- Supplies the field of a slow alternator with no iron in its winding. Two facing rings of 20 turn together, so 24,000 are needed a year.
- Datum: the machine's axis. One magnet every 18°, poles alternating, north facing south across the gap.
- Each stands on a flat steel ring that reaches from radius 55 to 148 mm. The two steel faces are 32 mm apart, with a fixed winding disc 13 mm thick midway. At least 1 mm of air must remain on each side.
- Coils lie between radius 70 and 146.5 mm; their open eyes run from 84.6 to 131.5 mm.
- Screw heads on the steel ring reach out to radius 70 mm.
- A sheet with windows places the magnets, and adhesive holds them.
- About 0.58 T is wanted in the coils. The winding beside them runs at about 115 °C.
- Damp can gather in the housing.

With 19 mm of each gap's 32 mm left beside the winding, 8 mm magnets leave 1.5 mm of air on each side. Two of them then drive the field across 16 mm, which gives half their remanence, about 0.7 T before leakage. I expect 0.58 T in the coils, still to be tested.

Only sintered NdFeB is strong enough at this thickness. The SH grade is chosen for the warm winding next to it.

The wedge runs from radius 75 to 143 mm, 18.8 mm wide inside and 40.3 mm outside. It covers the coils' eyes and keeps an even gap of about 4.9 mm to its neighbours, where a rectangle would waste the outer part of the ring.

Sintered magnet is brittle, so the shape is a plain prism with 2 mm corners and no holes. It is pressed, sintered, ground, nickel plated against damp, and magnetised last.

CAD program (CadQuery, mm):

```python
"""Magnet. N48SH, north toward +z."""

from math import radians, tan
import cadquery as cq

POLES, MAGNET_IN, MAGNET_OUT, MAGNET_T, MAGNET_GAP, MAGNET_CORNER = 20, 75, 143, 8, 5, 2


def side(x):
    return x * tan(radians(180 / POLES)) - MAGNET_GAP / 2


result = (
    cq.Workplane("XY")
    .polyline([
        (MAGNET_IN, -side(MAGNET_IN)),
        (MAGNET_OUT, -side(MAGNET_OUT)),
        (MAGNET_OUT, side(MAGNET_OUT)),
        (MAGNET_IN, side(MAGNET_IN)),
    ])
    .close()
    .extrude(MAGNET_T / 2, both=True)
    .edges("|Z")
    .fillet(MAGNET_CORNER)
)
```
